An outdoor socket's lid must fall shut whenever it is let go, and stay shut until the user locks it. Shut, it hangs almost straight below its hinge, so its weight alone hardly keeps it there. Design the spring.

It sits round the lid's hinge pin, 4 mm across. The lid's arm leaves a space 15 mm long along the pin. On the barrel's side, both the fixed rib and the arm's web offer a seat 9.3 mm from the pin's axis. The rib's middle is 16 mm behind the pin, measured along the barrel, and the web turns with the lid. The lid opens 120°, and a finger should lift it easily. Rain and −25 to +40 °C. 50,000 a year.

A torsion spring fits round the pin and needs no room elsewhere. Stainless 301 wire stands the rain, and the part is wound in one go as leg, coil, leg.

With 1 mm wire, 13 turns make a coil about 14.7 mm long, which fits the 15 mm space. The many turns keep the torque from climbing steeply over 120°. Wound up by 85° when shut, the spring gives an estimated 39 N mm. Open, it gives about 95 N mm. The wire then sees 32 × 95 / (π × 1³) ≈ 970 MPa before the curvature is counted, so there is no case for thinner wire.

The coil is 7.2 mm inside, so it cannot bind on the 4 mm pin as it tightens. Both legs are straight, about 19 mm long, and lean 15° to reach their seats. Whether the torque when shut is enough is to be tested.

The part in CadQuery (millimetres):

```python
"""Lid spring. The legs press on housing and arm, and opening the lid winds it tighter.

Drawn in place with the lid 81° open (LID_POSE), so already wound up by 85 + 81 = 166°.
The free spring, as it is to be made, has 166° less wrap than SPRING_WRAP.
Origin in the middle of the coil, Z along the hinge pin.
"""

from math import cos, radians, sin
import cadquery as cq

HINGE_Y = 47
LID_POSE = 81
SPRING_SEAT_Y = 37.7
SPRING_WIRE, SPRING_R, SPRING_TURNS, SPRING_PITCH = 1, 4.1, 13, 1.04
SPRING_DROOP = 15
SPRING_WRAP = 360 * SPRING_TURNS - 2 * SPRING_DROOP + LID_POSE
SPRING_LEG = (HINGE_Y - SPRING_SEAT_Y - (SPRING_R + SPRING_WIRE / 2) * cos(radians(SPRING_DROOP))) / sin(radians(SPRING_DROOP))

height = SPRING_PITCH * SPRING_WRAP / 360
coil = cq.Wire.makeHelix(SPRING_PITCH, height, SPRING_R, center=cq.Vector(0, 0, -height / 2)).Edges()[0]

# the coil runs in half turns, which keeps the swept faces simple
halves = 2 * SPRING_TURNS
end = coil._geomAdaptor().LastParameter()
params = [end * k / halves for k in range(halves)] + [end]
arcs = [coil.trim(u0, u1) for u0, u1 in zip(params, params[1:])]

coil_start, coil_end = arcs[0].startPoint(), arcs[-1].endPoint()
wrap = radians(SPRING_WRAP)
leg_start = coil_start - cq.Vector(0, SPRING_LEG, 0)
leg_end = coil_end + cq.Vector(-SPRING_LEG * sin(wrap), SPRING_LEG * cos(wrap), 0)
first = cq.Edge.makeLine(leg_start, coil_start)
last = cq.Edge.makeLine(coil_end, leg_end)
path = cq.Wire.assembleEdges([first, *arcs, last])

spring = (
    cq.Workplane(cq.Plane(origin=leg_start, normal=(0, 1, 0)))
    .circle(SPRING_WIRE / 2)
    .sweep(path, isFrenet=True, transition="transformed", clean=False)
)

result = spring
```
